This plate closes the arm end of a gear housing in a tool changer. A shaft turns in it and slides 155 mm through it, in coolant mist and fine chips. Depths run inward from the housing's end face.

- Housing: 78 mm bore, face 106 across, four M5 threads on an 88 circle.
- Shaft: 45 mm, with a 45 x 53 x 5 wiper, a 45 x 53 x 5.5 U-ring and a bush 53 outside and 48 long, starting at 10.
- Thrust bearing with washer: 65 across, 8 thick, running face at 67; 2.2 kN outward.
- Pinion bush: 68 outside, 17 long behind a rim that rests at 84.7; 3.7 kN sideways.
- Two hardened 8 mm pins, 46.9 from the axis, rub with 30 N each on the outer face, which lies 10 outside the datum.
- A block on the arm sweeps over the M5 positions, 14 outside the datum.
- Grease stays in, coolant out.
- 200 a year.

Shaft bush, thrust bearing and pinion bush must share one axis, so I seat all three in one long spigot, 77.96 mm in the 78 bore. It is turned from C45 and blackened. The pins rub on the outer face at every swing, and aluminium would wear there.

The flange is 106 across because the pins reach 46.9 + 4 = 50.9 mm from the axis. Its four screw heads are sunk 5 mm, flush with the face: the block on the arm passes only 4 mm away and would hit a standing M5 head.

A step at 59 mm depth backs the thrust bearing. The outward load puts 2,200 / 4 = 550 N on each screw, or 550 / 14.2 = 39 MPa. Around the pinion bush the wall is still 5 mm.

A groove with a 74 mm root squeezes a 2.5 mm O-ring to 2 mm against the housing bore. The wiper sits outside the U-ring, so chips meet it first.

The model, in CadQuery:

```python
"""Front plate."""

import cadquery as cq

CHEEK_W = 40
SLIP = 0.04
GLAND = 2
SEAL_W = 3.15
COLLAR_D = 106
BORE = 78
RACK_X = (108, 278)
FRONT_T = 10
PLATE_CIRCLE, PLATE_SINK = 88, 5
BUSH_Z = 10
BUSH_WALL = 4
CARRIER_D = 68
BUSH_RIM_T = 3
END_PLAY = 0.3
GEAR_ROOM = CHEEK_W / 2 + END_PLAY + BUSH_RIM_T
FRONT_SPIGOT = RACK_X[0] - GEAR_ROOM
THRUST_D, THRUST_T, THRUST_Z = 65, 4, 67  # needle thrust bearing 45 x 65; the spline lands and turns on its washer
LIP_SECTION = 4
LIP_L = 5
LIP_GROOVE_W = 6
WIPER_LIP = 2
WIPER_GAP = 1.5
SHAFT_SEAL_Z = 1.5
PLATE_GROOVE = (BORE - 2 * GLAND, 4, SEAL_W)  # root, start, width
SHAFT_D = 45


def land(d, start, end, first=0.0, last=0.0):
    """One diameter with a chamfer at each end; negative chamfers open a bore."""
    return [(d - 2 * first, start)] * bool(first) + [(d, start + abs(first)), (d, end - abs(last))] + [(d - 2 * last, end)] * bool(last)


def gland_bore(d, face, end):
    return land(d + 2 * WIPER_GAP, face, face + WIPER_LIP) + land(d + 0.3, face + WIPER_LIP, end)


def gland_grooves(d, face, seal_z, section=LIP_SECTION):
    """For the wiper and the U-ring."""
    return (d + 2 * LIP_SECTION, face + WIPER_LIP, LIP_L), (d + 2 * section, seal_z, LIP_GROOVE_W)


def end_plate_outline(d, thickness, spigot, shaft, floor, room=(), rim=0.0):
    inside = [*gland_bore(shaft, -thickness, BUSH_Z), *land(shaft + 2 * BUSH_WALL, BUSH_Z, floor), *room]
    return land(d, -thickness, 0, 0.5, rim) + land(BORE - SLIP, 0, spigot, 0, 1), inside + land(CARRIER_D, inside[-1][1], spigot, 0, -0.5)


FRONT_PLATE = end_plate_outline(COLLAR_D, FRONT_T, FRONT_SPIGOT, SHAFT_D, THRUST_Z - 2 * THRUST_T, land(THRUST_D + 0.2, THRUST_Z - 2 * THRUST_T, THRUST_Z))


def half_section(outside, inside):
    """The profile that a turned outline is revolved from."""
    return cq.Workplane("XZ").polyline([(d / 2, z) for d, z in outside + inside[::-1]]).close()


def ring_section(d, other_d, start, width):
    return half_section(land(max(d, other_d), start, start + width), land(min(d, other_d), start, start + width))


outline = FRONT_PLATE
shaft = SHAFT_D
thickness = FRONT_T

part = half_section(*outline).revolve()
for groove in gland_grooves(shaft, -thickness, SHAFT_SEAL_Z):
    part = part.cut(ring_section(shaft, *groove).revolve())
part = part.cut(ring_section(BORE, *PLATE_GROOVE).revolve())

result = (
    part.faces("<Z")
    .workplane(origin=(0, 0, 0))
    .polarArray(PLATE_CIRCLE / 2, 45, 360, 4)
    .cboreHole(5.5, 9.5, PLATE_SINK)
)
```
